A belt drives the forearm reducer of a welding robot, and cables must pass through the middle. This shaft joins the belt pulley to the reducer.

Datum: the reducer's input face; distances run backward, in mm.
- Reducer input: 76 outside, bore 56, eight M3 threads on 70.
- Ball bearing 60 x 78 x 10, from 40 to 50. It goes on from behind and needs a shoulder in front.
- Pulley: bore 60, from 50 to 73, held by a set screw.
- Housing: the shaft enters from the front, through a bore of 72 between 36 and 40. An opening of 84 surrounds the reducer's face.
- A sleeve of 55 outside stands inside and must not be touched.
- Torque 3.6 N m at peak, 2,450 rpm; belt pull 200 N at 67.
- 1,500 pieces a year.

Bearing and sleeve leave little choice here: 60 outside and a 56 bore make a 2 mm wall. The belt's 200 N acts 22 mm behind the middle of the bearing. That is 4.4 N m on a section of 5,100 mm³, less than 1 MPa, so the belt does the thin wall no harm. The pulley's M4 set screw can: fully tightened it presses with over 2 kN, and may dent the wall toward the sleeve, which is only 0.5 mm away. It is therefore tightened to 0.5 N m, with thread locker. That gives some 900 N, and friction under the screw and on the far side of the shaft then holds about 8 N m, twice the peak torque. Steel C45 gives the bearing a hard-wearing seat. The shaft is turned from tube, drilled in a jig and blackened.

The journal is 60.01, so the bearing's ring sits lightly tight. Behind it the shaft drops to 59.98, and bearing and pulley slide on easily. In front a 64 shoulder stops the ring.

At the reducer the shaft widens to an 80 flange, which passes the 84 opening. A 2 mm rim reaches over the reducer's 76 diameter and centres the shaft, so the eight screws only clamp. Their heads clear the 64 body by 0.25 mm, which is why the body is no thicker.

CAD program (build123d, mm):

```python
"""J4 hollow shaft, drawn along z with its front up. The reducer's input face lies at z = 160, and the brief's distances run down from there."""

import math
from typing import NamedTuple
from build123d import *

J4_HIGH = 190
X, Y, Z = Vector(1, 0, 0), Vector(0, 1, 0), Vector(0, 0, 1)
UP = (Align.CENTER, Align.CENTER, Align.MIN)
CUT = Mode.SUBTRACT
PITCH = {2.5: 0.45, 3: 0.5, 4: 0.7, 5: 0.8, 6: 1, 8: 1.25, 10: 1.5, 12: 1.75}
TAP_DRILL = {2.5: 2.05, 3: 2.5, 4: 3.3, 5: 4.2, 6: 5, 8: 6.8, 10: 8.5, 12: 10.2}
CLEARANCE = {2.5: 2.9, 2.9: 3.3, 3: 3.4, 4: 4.5, 4.2: 4.8, 5: 5.5, 6: 6.6, 8: 9, 10: 11}
COUNTERBORE = {3: 6.5, 4: 8, 5: 10, 6: 11, 8: 14.5, 10: 18}
LEAD_IN = 0.5  # chamfer at the mouth of each seat
BEARING_PRESS = 0.01


class Holes(NamedTuple):
    """Like holes: their mouths, the way that these look, and sizes. kind: drill (through), blind, ream, flat (a counterbore), tap, tap through, recess, seat (a fit)."""

    points: list
    way: Vector
    d: float
    depth: float
    kind: str = "drill"
    fine: float = 0  # the pitch of a fine thread


class Screws(NamedTuple):
    """Like screws: where their heads bear, the way that the heads look, and how much they clamp."""

    points: list
    way: Vector
    size: float
    length: float
    grip: float
    head: str = "ISO4762"

    def moved(self, by):
        return [Vector(p) + self.way * by for p in self.points]

    def clear(self):
        return Holes(self.points, self.way, CLEARANCE[self.size], self.grip)

    def clear_from_behind(self):
        return Holes(self.moved(-self.grip), -self.way, CLEARANCE[self.size], self.grip)

    def sunk(self, depth):
        return Holes(self.moved(depth), self.way, COUNTERBORE[self.size], depth, "flat")

    def tapped(self, through=0):
        depth = through or self.length - self.grip + 2 * PITCH[self.size]
        return Holes(self.moved(-self.grip), self.way, self.size, depth, "tap through" if through else "tap")


def facing(at, way):
    """The plane at a point that looks this way; its x is the link's x, or y where it looks along x."""
    way = Vector(way)
    return Plane(Vector(at), x_dir=Y if abs(way.X) > 0.99 else (X - way * way.X).normalized(), z_dir=way)


def station(x):
    """Sketch plane with y and z as its coordinates."""
    return Plane.YZ.offset(x)


def polar(r, angle):
    return r * math.cos(math.radians(angle)), r * math.sin(math.radians(angle))


def around(plane, centre, pcd, angles):
    return [plane.from_local_coords(Vector(*centre) + Vector(*polar(pcd / 2, a))) for a in angles]


def evenly(count, first=0):
    return [first + k * 360 / count for k in range(count)]


def turned(profile, at=(0, 0, 0), way=Z, mode=Mode.ADD):
    """Revolves a half section of (diameter, height) corners."""
    plane = facing(at, way)
    revolve(Face(Wire.make_polygon([plane.from_local_coords((d / 2, 0, h)) for d, h in profile])), Axis(plane.origin, plane.z_dir), mode=mode)


def machine(*sets):
    """Cuts sets of holes. A blind thread has its tap drill's depth below it, and a seat its lead-in."""
    for points, way, d, depth, kind, fine in sets:
        if kind == "seat":
            for p in points:
                turned([(0, 0), (d + 2 * LEAD_IN, 0), (d, -LEAD_IN), (d, -depth), (0, -depth)], p, way, CUT)
            continue
        if kind in ("blind", "ream"):
            for p in points:
                turned([(0, 0), (d, 0), (d, -depth), (0, -depth - 0.3 * d)], p, way, CUT)
            continue
        with Locations(*[facing(p, -way) for p in points]):
            Cylinder(d / 2, depth, align=UP, mode=CUT)
            if kind == "tap":
                Cylinder((d - fine if fine else TAP_DRILL[d]) / 2, depth + 2 * (fine or PITCH[d]), align=UP, mode=CUT)


J4_STEP = 114
J4_AXIS = (0, J4_HIGH)
THIN_BEARING, J4_BEARING_X = (60, 78, 10), J4_STEP - 4  # 6812
JOURNAL = THIN_BEARING[0] + BEARING_PRESS


def seen_from(plane, holes):
    """A link's holes in the frame of a piece that lies on this plane."""
    way = plane.to_local_coords(plane.origin + holes.way)
    return holes._replace(points=[plane.to_local_coords(Vector(p)) for p in holes.points], way=Vector(*(round(v, 6) for v in way)))


def make_turned(profile, *cuts):
    with BuildPart() as piece:
        turned(profile)
        machine(*cuts)
    return piece.part


J4_BORE, J4_INPUT_X, J4_INPUT_D = 56, 160, 76
J4_SHAFT_SCREWS = Screws(around(station(J4_INPUT_X - 6), J4_AXIS, 70, evenly(8)), -X, 3, 12, 6)
J4_SHAFT_AT = facing((0, 0, J4_HIGH), X)
J4_SHAFT_PROFILE = [(J4_BORE, 87), (59, 87), (59.98, 87.5), (59.98, J4_BEARING_X - 0.5), (JOURNAL, J4_BEARING_X), (JOURNAL, J4_BEARING_X + THIN_BEARING[2]), (64, J4_BEARING_X + THIN_BEARING[2]), (64, J4_INPUT_X - 6),
                    (80, J4_INPUT_X - 6), (80, J4_INPUT_X + 2), (J4_INPUT_D + 0.03, J4_INPUT_X + 2), (J4_INPUT_D + 0.03, J4_INPUT_X), (J4_BORE, J4_INPUT_X)]
J4_SHAFT_CUTS = [seen_from(J4_SHAFT_AT, J4_SHAFT_SCREWS.clear_from_behind())]

result = make_turned(J4_SHAFT_PROFILE, *J4_SHAFT_CUTS)
```
